Cables run round a spinning universal joint under a picking robot's head, and something must keep them apart. Measure from the robot's axis and down from the head's underside.

- Joint: middle at 23, forks 37 across, 300 rpm. Below it a hub with a buffer ring, both 22 across, runs 37 from the middle, then a 13.6 mm shaft. All of it swings 36° any way; stay clear up to 45°.
- Above lies a recess, 108 across and 7 deep. Two plugs in it reach down to 26 and leave radius 33 free; at its roof their sockets and four screw heads leave only 30.
- Three M5 posts, with the cable clips' feet on them, end at 83, at radius 108, 120° apart.
- The cable bundle, in 16 mm clips at radius 91, needs a shelf at that depth.
- A battery hatch, 53 square, must stay reachable from below. Its centre is 85 out, along a line 65° from one post, and 17 aside toward that post.
- Fixed brackets stand at radius 120.
- 200 a year.

The swinging shaft sweeps a cone, so the guard is a funnel with a flat brim. That shape releases well from a mould, and 200 a year suit vacuum forming: 2.5 mm ABS, then routed. Only the brim keeps the 2.5 mm drawn: the funnel stretches 170 cm² of sheet to 303 cm², which leaves 2.5 × 170 / 303 = 1.4 mm on average. The clearances hold whichever face the mould shapes, as a thinner wall only adds room on the other side.

The throat is 27 mm in radius at 30 mm depth and narrows upward by 4° of draft. It passes inside the plugs and screw heads and ends 4 mm up in the recess, so no motor cable can slip over its edge. Below, the wall flares at 40°. At the brim it is 73.6 mm from the axis, where a shaft bent by 45° reaches 62.5 + 6.8 / cos 45° = 72 mm.

The brim is 232 mm across, 4 mm inside the brackets, and carries the cable bundle. Holes of 6.6 mm for M5 screws allow for the scatter of a formed and routed part. A notch 68 mm wide leaves 7.5 mm each side of the hatch. It also opens part of the flare, which I accept for the access.

The part in build123d (millimetres):

```python
"""Shaft guard. Heights count upward from the head's mounting face, which lies 40 above the head's underside."""

import math
from build123d import *

THIRDS = (0, 120, 240)
CLEARANCE = {3: 3.4, 4: 4.5, 5: 5.5, 6: 6.6, 8: 9, 10: 11, 12: 14}
BASE_BOTTOM = -40
BOARD_CELL = (17, 0)
CLIP_WALL = 1.5
CLIP_FOOT = 2 * CLIP_WALL
GUARD_POST_R, GUARD_POST_TURN, GUARD_DROP = 108, 25, 80
GUARD_D, GUARD_WALL, GUARD_BLEND = 232, 2.5, 6
GUARD_TOP, GUARD_KNEE_R, GUARD_KNEE_Z, GUARD_DRAFT, GUARD_FLARE = -36, 27, -70, 4, 40
GUARD_NOTCH = (68, 54, 8)  # under the cell's hatch: width, distance from the middle, corner
GUARD_Z = BASE_BOTTOM - GUARD_DROP - CLIP_FOOT


def polar(radius, angle):
    return radius * math.cos(math.radians(angle)), radius * math.sin(math.radians(angle))


def swung(point, angle):
    """A point of the plan, turned about the middle."""
    v = Vector(*point).rotate(Axis.Z, angle)
    return v.X, v.Y


def round_about(points, z=0):
    """Points of the plan, repeated every 120 degrees, at height z."""
    return [(*swung(p, a), z) for a in THIRDS for p in points]


def corners_near(sketch, *points):
    return [sketch.vertices().sort_by_distance(p)[0] for p in points]


GUARD_POST_AT = polar(GUARD_POST_R, GUARD_POST_TURN)


def guard_section(wall, brim_r, top=GUARD_TOP):
    """Half the funnel as a solid, from under its brim; without a wall, the room inside it."""
    draft, flare, under = math.radians(GUARD_DRAFT), math.radians(GUARD_FLARE), GUARD_Z - GUARD_WALL
    with BuildSketch(Plane.XZ) as section:
        foot = GUARD_KNEE_R + (GUARD_KNEE_Z - under) * math.tan(flare)
        brim = (foot + wall * math.tan(math.pi / 4 - flare / 2), under + wall)
        knee = Vector(GUARD_KNEE_R, GUARD_KNEE_Z) + Vector(polar(wall / math.cos((flare - draft) / 2), (GUARD_FLARE + GUARD_DRAFT) / 2))
        Polygon((0, under - GUARD_WALL), (brim_r, under - GUARD_WALL), (brim_r, brim[1]), brim, (knee.X, knee.Y), (knee.X - (top - knee.Y) * math.tan(draft), top), (0, top), align=None)
        fillet(corners_near(section, brim, knee), GUARD_BLEND + GUARD_WALL - wall)
    return section.sketch


def guard_notch():
    width, distance, corner = GUARD_NOTCH
    with BuildSketch() as notch:
        with Locations((BOARD_CELL[0], distance)):
            RectangleRounded(width, GUARD_D / 2, corner, align=(Align.CENTER, Align.MIN))
    return notch.sketch


# It parts the cables from all that turns, and clears the shaft up to a bend of 45 degrees
with BuildPart() as guard:
    revolve(guard_section(GUARD_WALL, GUARD_D / 2), Axis.Z)
    revolve(guard_section(0, GUARD_D), Axis.Z, mode=Mode.SUBTRACT)
    extrude(guard_notch(), 2 * GUARD_Z, mode=Mode.SUBTRACT)
    with Locations(*round_about([GUARD_POST_AT], GUARD_Z)):
        Hole(CLEARANCE[6] / 2)

result = guard.part
```
